At the front of a warehouse lifting robot, one piece joins the two blocks that hold the lift's fixed pivots, and carries a servo drive and a computer behind it. Measured from the centre line (right as seen from the front) and the floor plate's top, the blocks' front faces have M6 threads 153 mm out, 42 and 63 up; the drive (96 × 44, M4 threads 80 apart) centres 66 left, 36 up, and the computer (76 × 56, M4 threads 60 apart) 56 right, 64 up; floor screws, M5 from below, stand 50 and 96 out, 12 behind the block faces; a 20 mm square switch block (112.5 right, 49.5 up), a push button's 12.3 mm group of terminals (119 right, 92 up) and a grommet with a 30 mm seat (centre, 30 up) pass through. The lift pushes each block forward with up to 3 kN, 16 mm inboard of its side wall, in dry indoor air; 100 are needed a year.

The push tries to turn each block by 3 kN × 16 mm = 48 N m, so this piece must be a stiff tie as well as a shelf. I take 3 mm DC01 steel, cut by laser, with one bend and a powder coat. Steel is three times as stiff as aluminium of the same thickness.

The sheet spans 324 mm and is 68 high at the blocks, where two M6 screws a side hold it. Only the middle 200 mm rises to 96 above the floor, to back the computer; beside it the edge drops to 76 and passes under the button's terminals. A 32 mm hole clears the switch block's 28.3 mm diagonal.

The foot is 216 wide and reaches 23 back. It has pressed-in M5 nuts, since nobody can hold a nut there once the robot is closed. The M6 holes are 7 mm, so the blocks keep the position that the lift gives them.

The model, in CadQuery:

```python
"""Bulkhead, where it stands in the robot: z = 0 is the ground, 26 below the floor plate's top; the front looks to -y, and the block faces lie at y = -296."""

import cadquery as cq

SIDES = (-1, 1)  # left and right
CLEAR = {3: 3.4, 4: 4.5, 5: 5.5, 6: 6.6}  # clearance holes, ISO 273
FRAME_NUT_HOLE = 6.4
BODY_Y = 296  # the pivot blocks' front faces lie at y = -BODY_Y
UNDER_Z = 23
STOP_AT = (112.5, 75.5)
SHEET = 3
BEND_R = 3
FLOOR_Z = UNDER_Z + SHEET
WALL_X = 163
WALL_EDGE = 34
GROMMET_D = 30
FASCIA_GROMMET = (0, 56)
BULKHEAD_X, BULKHEAD_FOOT, BULKHEAD_TOE, BULKHEAD_STEP, BULKHEAD_LOW, BULKHEAD_TOP = 162, 108, 276, 100, 102, 122
BULKHEAD_FEET, BULKHEAD_FEET_Y = (-96, -50, 50, 96), -284
TRACK_X = 143  # inner face of the pivot blocks
BLOCK_MID = (TRACK_X + WALL_X) / 2
END_SCREW_ZS = (68, 89)
COMPUTER_AT = (56, 90)
COMPUTER_HOLES = 60
DRIVE_HOLES = 80
LIFT_DRIVE_AT = (-66, 62)


def both(points):
    """The corners of a right half, from the bottom up, and their mirror images."""
    return [*points, *[(-x, z) for x, z in reversed(points)]]


BULKHEAD_BOLTS = [(s * BLOCK_MID, z) for s in SIDES for z in END_SCREW_ZS]
BULKHEAD_UNITS = [(at[0] + u * span / 2, at[1]) for at, span in ((LIFT_DRIVE_AT, DRIVE_HOLES), (COMPUTER_AT, COMPUTER_HOLES)) for u in SIDES]

FRONT_Y = -BODY_Y - SHEET
BEND_OUT = BEND_R + SHEET  # outer radius of the bend

plate = (
    cq.Workplane("XZ", origin=(0, -BODY_Y, 0))
    .polyline(both([(BULKHEAD_X, WALL_EDGE), (BULKHEAD_X, BULKHEAD_LOW), (BULKHEAD_STEP, BULKHEAD_LOW), (BULKHEAD_STEP, BULKHEAD_TOP)]))
    .close()
    .extrude(SHEET)
    .edges("|Y")
    .fillet(3)
)

foot = (
    cq.Workplane("YZ", origin=(-BULKHEAD_FOOT, 0, 0))
    .moveTo(FRONT_Y, WALL_EDGE)
    .lineTo(FRONT_Y, FLOOR_Z + BEND_OUT)
    .tangentArcPoint((FRONT_Y + BEND_OUT, FLOOR_Z), relative=False)
    .lineTo(-BULKHEAD_TOE, FLOOR_Z)
    .lineTo(-BULKHEAD_TOE, FLOOR_Z + SHEET)
    .lineTo(FRONT_Y + BEND_OUT, FLOOR_Z + SHEET)
    .tangentArcPoint((-BODY_Y, FLOOR_Z + BEND_OUT), relative=False)
    .lineTo(-BODY_Y, WALL_EDGE)
    .close()
    .extrude(2 * BULKHEAD_FOOT)
)

result = (
    plate.union(foot)
    .copyWorkplane(cq.Workplane("XZ", origin=(0, FRONT_Y, 0)))
    .pushPoints(BULKHEAD_BOLTS)
    .hole(CLEAR[6] + 0.4, SHEET)
    .pushPoints(BULKHEAD_UNITS)
    .hole(CLEAR[4], SHEET)
    .pushPoints([STOP_AT])
    .hole(32, SHEET)
    .pushPoints([FASCIA_GROMMET])
    .hole(GROMMET_D, SHEET)
    .copyWorkplane(cq.Workplane("XY", origin=(0, 0, FLOOR_Z + SHEET)))
    .pushPoints([(x, BULKHEAD_FEET_Y) for x in BULKHEAD_FEET])
    .hole(FRAME_NUT_HOLE, SHEET)
)
```
